- Ring round the foot of an indoor delivery robot; a touch from any side must stop it at a crawl.
- Heights are from the floor, radii from the robot's axis.
- The chassis is a disc of radius 237, from 70 to 76 high. The ring must be able to move 8 mm any way and then land on its edge.
- Four rubber mounts hang from the chassis at radius 212, at 62 and 118 degrees to each side of the front. They end 50 high, in M4 studs 10 mm long.
- Five switch rollers feel the ring's inside, 65 high.
- Covers above begin 76 high and reach radius 250; the ring must still lead them when pushed home.
- Stay at least 30 mm off the floor, for sills and the foot of ramps, and within 600 mm across.
- Impact: 61 kg at 0.1 m/s.
- 2,000 a year.

The blow is slight, ½ × 61 × 0.1² = 0.3 J, but it comes often and from any side. I mould the ring in one piece from PC-ABS, which stands knocks better than plain ABS. A closed ring passes a push at any point on to the switches.

Its section is a channel open downward, with 3 mm walls, so it draws straight out of the mould. The outer wall has radius 260 at its foot. Pushed home by 8 mm, it is still 2 mm ahead of the covers. The inner wall has radius 245, which gives the 8 mm to the chassis. It runs from 47 to 75 high, so the rollers at 65 always meet a wall.

The outer wall ends 36 mm above the floor. Four flat lugs, 3 mm thick, reach inward to the mounts at 50 high. They widen toward the ring, where the bending is greatest, and have 4.5 mm holes for the studs.

CAD program (FreeCAD, mm):

```python
"""Bumper."""

import math
import FreeCAD as App
import Part
from FreeCAD import Vector

WALL = 3
BASE_R = 237
BUMPER_R, BUMPER_Z, BUMPER_TOP, BUMPER_GAP = 260, 36, 75, 8  # pushed home, it still leads the fascia
CHASSIS_Z = 70
CLEAR = {3: 3.4, 4: 4.5, 5: 5.5, 6: 6.6, 8: 8.5, 10: 10.5, 12: 12.5}


def polar(r, *azimuths):
    return [(r * math.sin(math.radians(a)), -r * math.cos(math.radians(a))) for a in azimuths]


MOUNT_R = 212
MOUNT_AZ = (62, 118, -118, -62)
MOUNT_H = 20


def half_section(points, rounds=None):
    """A half section on XZ; rounds gives the radius at some of its corners, by their number."""
    rounds = rounds or {}
    pts = [Vector(x, 0, z) for x, z in points]
    corners = []
    for k, p in enumerate(pts):
        if k not in rounds:
            corners.append([p])
            continue
        radius = rounds[k]
        u = (pts[k - 1] - p).normalize()
        v = (pts[(k + 1) % len(pts)] - p).normalize()
        half = u.getAngle(v) / 2
        setback = radius / math.tan(half)
        middle = p + (u + v).normalize() * (radius / math.sin(half) - radius)
        corners.append([p + u * setback, middle, p + v * setback])
    edges = []
    for k, corner in enumerate(corners):
        edges.append(Part.LineSegment(corners[k - 1][-1], corner[0]).toShape())
        if len(corner) == 3:
            edges.append(Part.Arc(*corner).toShape())
    return Part.Face(Part.Wire(edges))


inner, t, lug = BASE_R + BUMPER_GAP, WALL, CHASSIS_Z - MOUNT_H
roof = BUMPER_TOP - t
bumper = half_section([(BUMPER_R, BUMPER_Z), (BUMPER_R - 1, BUMPER_TOP), (inner + 0.4, BUMPER_TOP), (inner, lug - WALL), (inner + t, lug - WALL),
                       (inner + t + 0.4, roof - 0.6), (inner + t + 1, roof), (BUMPER_R - t - 2.8, roof), (BUMPER_R - t - 1, roof - 1.8), (BUMPER_R - t, BUMPER_Z)],
                      {1: 5.5, 2: 2}).revolve(Vector(0, 0, 0), Vector(0, 0, 1), 360)

# lugs for the rubber mounts
outline = [(-32, MOUNT_R - inner - t), (32, MOUNT_R - inner - t), (9, 1), (-9, 1)]
web = Part.Face(Part.makePolygon([Vector(x, y, 0) for x, y in outline + outline[:1]])).extrude(Vector(0, 0, WALL))
pad = Part.makeCylinder(10, WALL)
pad.rotate(Vector(0, 0, 0), Vector(0, 0, 1), -90)
mount = pad.fuse(web).cut(Part.makeCylinder(CLEAR[4] / 2, WALL + 2, Vector(0, 0, -1)))
disc = Part.makeCylinder(inner + 1, WALL, Vector(0, 0, lug - WALL))
lugs = []
for (x, y), a in zip(polar(MOUNT_R, *MOUNT_AZ), MOUNT_AZ):
    place = App.Placement(Vector(x, y, lug - WALL), App.Rotation(Vector(0, 0, 1), a))
    lugs.append(mount.transformed(place.toMatrix()).common(disc))

result = bumper.multiFuse(lugs).removeSplitter()
Part.show(result)
```
